Inside an oil-filled drum drive, this standing part joins a planet carrier to a fixed ring gear and holds the sun's bearing, 15 x 32 x 9 mm, 3 mm in from face F. On F sit three carrier posts with M6 threads at radius 27 mm (0, 120, 240 degrees), three 8 mm planet pins that stand 4 mm proud at radius 22.5 (60, 180, 300 degrees) and their 14 mm thrust washers; a 20 mm sun passes through the middle, and a turning ring, 70.4 mm inside and 100 outside, ends level with F. The fixed ring centres in its 78 mm bore, 3 mm deep, with its face 13 mm from F and six M5 x 55 screws at radius 44 (every 60 degrees from 0) that reach threads starting 55 mm from F; the joint carries 127 Nm of bending and 74 Nm of torque, in 1,500 drives a year.

The turning ring ends level with F, so only a 68 mm pad, 2 mm high, may touch the posts. The 100 mm flange behind it starts 2 mm back and clears the ring.

Three M6 screws clamp the pad. Bending pulls the worst with 2 x 127 / (3 x 0.027) = 3.1 kN, which class 8.8 preload covers. The planet pins enter 8 mm holes and back the screws up in shear, 74 / (3 x 0.0225) = 1.1 kN each. They also gain support at their free ends.

The six M5 heads sink 8 mm into the flange, out of the turning ring's way, and leave 3 mm of steel below them and 10 mm of thread engaged. A 3 mm web with a 28 mm bore passes the sun and stops the bearing, and a circlip groove at 12 mm holds its other side. A 77.92 mm register centres the fixed ring.

C45 is strong enough unhardened. I turn it, then mill the screw holes from both faces, and ream the three pin holes in one set-up, because the pins must share the bearing's centre.

CAD program (build123d, mm):

```python
"""Gear cover."""

import math
from build123d import *

SUN_BEARING = (15, 32, 9)
SLIP = 0.08
MODULE = 1
RING_TEETH = 72
SUN_2 = 18
PLANETS = 3
PLANET_2 = (RING_TEETH - SUN_2) // 2
ORBIT_2 = MODULE * (SUN_2 + PLANET_2) / 2
PIN_D = 8
DRIVE_D, REGISTER_D, REGISTER_L = 100, 78, 3
BOLT_R = 44
BOLTS = 6
FIXED_CARRIER_D = 68
POST_R = 27
GEAR_COVER_L, GEAR_COVER_PAD, GEAR_COVER_WEB, POST_SINK = 16, 2, 3, 6.5
BORE_CLIP_GROOVE, BORE_CLIP_SLOT = 33.7, 1.3


class R(float):
    """A corner that is rounded; a plain number is a chamfer."""


def section(points):
    """Half section of a round piece, from corners (diameter, z) or (diameter, z, chamfer)."""
    with BuildSketch() as half:
        Polygon(*[(p[0] / 2, p[1]) for p in points], align=None)
        for d, z, size in [p for p in points if len(p) == 3]:
            (fillet if isinstance(size, R) else chamfer)(half.vertices().sort_by_distance((d / 2, z))[0], size)
    return Plane.XZ * half.face()


def polar(r, angle):
    return r * math.cos(math.radians(angle)), r * math.sin(math.radians(angle))


def spaced(count, first=0):
    return [first + 360 * i / count for i in range(count)]


BOLT_PLACES = [polar(BOLT_R, a) for a in spaced(BOLTS)]
ANGLES_2 = spaced(PLANETS, 60)
PINS_2 = [polar(ORBIT_2, a) for a in ANGLES_2]
POST_PLACES = [polar(POST_R, a) for a in spaced(PLANETS)]
BORE_CLIP_AT, GEAR_COVER_RIM = GEAR_COVER_WEB + SUN_BEARING[2], GEAR_COVER_L - REGISTER_L
GEAR_COVER = [(28, 0), (FIXED_CARRIER_D, 0), (FIXED_CARRIER_D, GEAR_COVER_PAD), (DRIVE_D, GEAR_COVER_PAD, 0.3), (DRIVE_D, GEAR_COVER_RIM, 0.5),
              (REGISTER_D - SLIP, GEAR_COVER_RIM), (REGISTER_D - SLIP, GEAR_COVER_L, 0.5), (SUN_BEARING[1], GEAR_COVER_L, 0.3),
              (SUN_BEARING[1], BORE_CLIP_AT + BORE_CLIP_SLOT), (BORE_CLIP_GROOVE, BORE_CLIP_AT + BORE_CLIP_SLOT), (BORE_CLIP_GROOVE, BORE_CLIP_AT),
              (SUN_BEARING[1], BORE_CLIP_AT), (SUN_BEARING[1], GEAR_COVER_WEB), (28, GEAR_COVER_WEB)]
GEAR_BOLT_SINK = 8

with BuildPart() as cover:
    revolve(section(GEAR_COVER), Axis.Z)
    with Locations(*PINS_2):
        Hole(PIN_D / 2)
    with Locations(*[(*p, GEAR_COVER_L) for p in POST_PLACES]):
        CounterBoreHole(6.6 / 2, 11 / 2, POST_SINK)
    with Locations(*[Location((*p, GEAR_COVER_PAD), (180, 0, 0)) for p in BOLT_PLACES]):
        CounterBoreHole(5.5 / 2, 9.5 / 2, GEAR_BOLT_SINK)

result = cover.part
```
